Six of these lie side by side, 30 mm apart, and form the floor of a bottle basket in a cold, wet well. Measure from the middle of the basket's depth.

- Two cross wires carry each one, at 50 mm to the front and to the rear, and stay joined to it for good.
- A thin sheet mat, 204 mm deep, lies on top and is fixed to it.
- A horizontal hoop of 4 mm wire runs round the basket. Its inner face is 117 mm from the middle at both ends, and its centre 17.5 mm above the top of the cross wires. The six parts should back it there.
- No sharp end may point at a hand that reaches in low from the front.
- Worst load on one of the six: 11.5 N at the mat's edge, 102 mm from the middle.
- Quantity: 60 a year.

The wire is a shallow U. Its flat part carries the mat, and its turned-up ends back the hoop, so no separate brackets are needed. I bend it from stainless 304, for the damp and for welding.

The load stands 102 − 50 = 52 mm outside the nearer support, which makes 598 N mm. In 4 mm wire that is 95 MPa. In 3 mm wire it would be 226 MPa, more than the 210 MPa at which soft 304 yields.

The upright ends stand 115 mm from the middle, so their outer sides just touch the hoop's inner face at 117 mm. They rise 18.6 mm above the wire's own centreline, 3 mm past the hoop's centre and so 1 mm above its top. There they point up at a hand that reaches in low over the hoop, and the edges of a square cut could scratch it. Both ends therefore have a 1 mm radius all round; the hoop touches 3 mm below the tips, so it is still backed. Both bends have a 10 mm centreline radius. The six wires are identical and have no right or wrong way round.

CAD program (OpenSCAD, mm):

```openscad
// Floor wire.

$fn = 96;

BASKET_Z = 376;
BASKET_Y = 115;
STIRRUP_D = 5;
FLOOR_WIRE_D = 4;
WIRE_BEND = 10;
HOOP_Z = 396;
SET_DOWN = 0.08;  // of a resistance weld
FLOOR_WIRE_Z = BASKET_Z + (STIRRUP_D + FLOOR_WIRE_D) / 2 - SET_DOWN;
FLOOR_WIRE_H = HOOP_Z + 3 - FLOOR_WIRE_Z;
END_R = 1;
eps = 0.01;

// upright rod from z = 0, its top edge rounded
module rounded_rod(d, h, r) {
    rotate_extrude()
        hull() {
            square([d / 2, h - r]);
            square([d / 2 - r, h]);
            translate([d / 2 - r, h - r]) circle(r);
        }
}

// quarter bend from +y up to +z, about the origin
module bend(d, radius) {
    rotate([90, 0, 90])
        rotate([0, 0, -90])
            rotate_extrude(angle = 90)
                translate([radius, 0]) circle(d = d);
}

module floor_wire() {
    rotate([90, 0, 0])
        cylinder(d = FLOOR_WIRE_D, h = 2 * (BASKET_Y - WIRE_BEND + eps), center = true);

    for (side = [0, 1])
        mirror([0, side, 0]) {
            translate([0, BASKET_Y - WIRE_BEND, WIRE_BEND])
                bend(FLOOR_WIRE_D, WIRE_BEND);
            // both ends, as a hand reaches in over them
            translate([0, BASKET_Y, WIRE_BEND - eps])
                rounded_rod(FLOOR_WIRE_D, FLOOR_WIRE_H - WIRE_BEND + eps, END_R);
        }
}

floor_wire();
```
